An outdoor insulated cabinet, 500 wide and 1000 high, has two upright side walls. This part closes them at the top, and again at the bottom. Sizes are from the centre of its outer face.
- Footprint 500 x 362 mm. Its rim ends 68.7 mm down, over a 2.7 mm sponge seam.
- Each side wall ends in a tongue, 4.3 mm inside the outer faces and about 65 mm down. Its holes for 4.8 mm screws are at x ±196, y ±158 and at x ±224, y 0.
- Front and rear, it continues a 4 mm sealing lip, centred 65.5 mm down, with its tip at y ±197. Foam presses on the tip with 0.4 N/mm.
- Plinth or canopy bolts on with M8 at x ±138, y ±160.
- 76 kg of gear (750 N) hangs on the side walls.
- Keep 240 x 260 mm of the middle flat for drilled glands.
- IP65, class II: nothing may pierce the wall. Rain must not collect at the seal.
- 16,000 a year.

The wall has to insulate, carry load and live outdoors, so the cap is compression moulded in SMC. It is an open tray with a 4 mm wall and 1 degree of draft. One shape serves both ends of the cabinet, which keeps it to one mould.

Six 13 mm bosses come down to meet the tongues, each tied to the skirt by a web. Their 4.1 mm pilots are 17 mm deep and blind. The M8 points are moulded holes for threaded inserts, 16.5 mm deep in bosses that leave a 3 mm floor.

The foam pushes on a lip that stands 16 mm out from the skirt, so the skirt would lean in. Two ribs, 49 mm high, 3.6 mm thick at the root and 1.9 mm at the free edge, run from skirt to skirt at x ±138. There they pass through the insert bosses and leave the middle free for glands. An upstand 6 mm high on the lip leads rain off to the sides before it reaches the foam.

The part in build123d (millimetres):

```python
"""Cap."""

from math import radians, tan
from build123d import *

WIDTH, DEPTH, HEIGHT = 500, 420, 1000
WALL, RIB, DRAFT = 4, 2.8, 1
CORNER_R, ROOT_R = WALL / 2, RIB / 2  # inside corners are rounded by half the wall, or half the rib
LEAN = tan(radians(DRAFT))
BODY_DEPTH = 362
SEAM_Z, SEAM_GAP = 70, 2.7
CAP_HEIGHT = SEAM_Z - SEAM_GAP / 2
SIDE_HEIGHT = HEIGHT - 2 * SEAM_Z - SEAM_GAP
FRAME, LIP_Y = 65, 197  # depth of the side's flanges, tip of the sealing lip
TONGUE_RISE = SEAM_GAP + 3
JOINT_SCREWS = [(54, -158), (26, 0), (54, 158)]  # from the outer face and from mid-depth; two stand close to the lips
CAP_RIB_HEIGHT = 50
GUTTER_Y, GUTTER_HEIGHT = 188, 6  # an upstand on the cap's lip leads rain past the gasket
CAP_INSERTS = [(x, y) for x in (-138, 138) for y in (-160, 160)]  # ISO metric M8, for canopy or plinth
INSERT_PILOT, INSERT_DEEP, INSERT_BOSS = 11.2, 16.5, (24, 19.5)
RIM_RISE = FRAME * LEAN  # the cap's rim follows the draft of the side's end flange
CAP_RIM = [(-WIDTH / 2, -CAP_HEIGHT), (WIDTH / 2, -CAP_HEIGHT), (WIDTH / 2 - FRAME, RIM_RISE - CAP_HEIGHT), (FRAME - WIDTH / 2, RIM_RISE - CAP_HEIGHT)]
SHELL_PILOT = 4.1
SHELL_DEEP = 17
GASKET_X = WIDTH / 2 - FRAME + WALL / 2
CROSS_ROOT = 3.6
DOWN = (Align.CENTER, Align.CENTER, Align.MAX)


def flange(turn, reach):
    """On the outside of a side's drafted flange: x runs in from the outer edge, y along it, z out of the face."""
    return Rot(0, 0, turn) * Pos(reach, 0, 0) * Rot(0, 90 - DRAFT, 0)


TOP = Pos(0, 0, HEIGHT)
RIGHT = Location(Plane.YZ.offset(WIDTH / 2)) * Pos(0, HEIGHT / 2)
LEFT = Rot(0, 0, 180) * RIGHT
ENDS = [flange(turn, SIDE_HEIGHT / 2) for turn in (90, 270)]
END_HOLES = [end * Pos(x, y, TONGUE_RISE) for end in ENDS for x, y in JOINT_SCREWS]
CAP_SEATS = [TOP.inverse() * side * hole for side in (RIGHT, LEFT) for hole in END_HOLES[:3]]


def prism(length, width, height, corner=0, at=(0, 0, 0), draft=DRAFT):
    """A block that stands on `at`, or hangs from it if its height is negative, and narrows by the draft."""
    with BuildPart() as block:
        with BuildSketch():
            if not corner:
                Rectangle(length, width)
            elif 2 * corner == length == width:
                Circle(corner)
            elif 2 * corner == width:
                SlotOverall(length, width)
            else:
                RectangleRounded(length, width, corner)
        extrude(amount=abs(height), taper=draft)
    return Pos(at) * Rot(180 * (height < 0), 0, 0) * block.part


def post(d, height, at=(0, 0, 0), draft=DRAFT):
    return prism(d, d, height, d / 2, at, draft)


def uprights(builder):
    """The edges where the last feature meets a wall along the pull."""
    return builder.edges(Select.NEW).filter_by(lambda edge: abs(edge.tangent_at().Z) > 0.9)


def insert_boss():
    return post(INSERT_BOSS[0], WALL - 1 - INSERT_BOSS[1], (0, 0, 1 - WALL))


def insert_hole():
    return post(INSERT_PILOT, -INSERT_DEEP, draft=0.6)


drilled = True

with BuildPart() as cap:
    add(prism(WIDTH, BODY_DEPTH, CAP_HEIGHT, 5, (0, 0, -CAP_HEIGHT)))
    fillet(cap.edges().group_by(Axis.Z)[-1], 3)
    add(prism(2 * GASKET_X + WALL, 2 * LIP_Y, WALL + RIM_RISE, 0, (0, 0, -CAP_HEIGHT)))
    fillet(cap.edges(Select.NEW), CORNER_R)
    with GridLocations(0, 2 * GUTTER_Y, 1, 2):
        add(prism(2 * GASKET_X, RIB, GUTTER_HEIGHT + 1, 0, (0, 0, WALL + RIM_RISE - CAP_HEIGHT - 1)))
    fillet(cap.edges(Select.NEW), ROOT_R)
    with BuildPart(mode=Mode.SUBTRACT) as room:
        add(prism(WIDTH - 2 * WALL, BODY_DEPTH - 2 * WALL, CAP_HEIGHT - WALL, 4, (0, 0, -CAP_HEIGHT)))
        with BuildPart(mode=Mode.SUBTRACT) as ribs:
            for x, y, _ in (seat.position for seat in CAP_SEATS):  # screw bosses, tied to the skirt
                web = WIDTH / 2 - abs(x) - 2.5
                add(post(13, WALL - CAP_HEIGHT, (x, y, 1 - WALL)))
                add(prism(web, CROSS_ROOT, -40, 0, (x + x / abs(x) * web / 2, y, 1 - WALL)))
                fillet(uprights(ribs), 3)
            for x, _ in CAP_INSERTS[::2]:  # ribs prop both skirts against the gaskets, and leave the middle free for glands
                add(prism(CROSS_ROOT, BODY_DEPTH - WALL, -CAP_RIB_HEIGHT, 0, (x, 0, 1 - WALL)))
            with Locations(*CAP_INSERTS):
                add(insert_boss())
        fillet(room.edges().group_by(Axis.Z)[-1] + uprights(room), CORNER_R)
    with BuildSketch(Plane.XZ):
        Polygon(*CAP_RIM, align=None)
    extrude(amount=DEPTH, both=True, mode=Mode.SUBTRACT)
    with Locations(*CAP_SEATS):
        Box(20, 20, 5, align=DOWN, mode=Mode.SUBTRACT)
        if drilled:
            Hole(SHELL_PILOT / 2, SHELL_DEEP)
    with Locations(*CAP_INSERTS):
        add(insert_hole(), mode=Mode.SUBTRACT)

result = cap.part
```
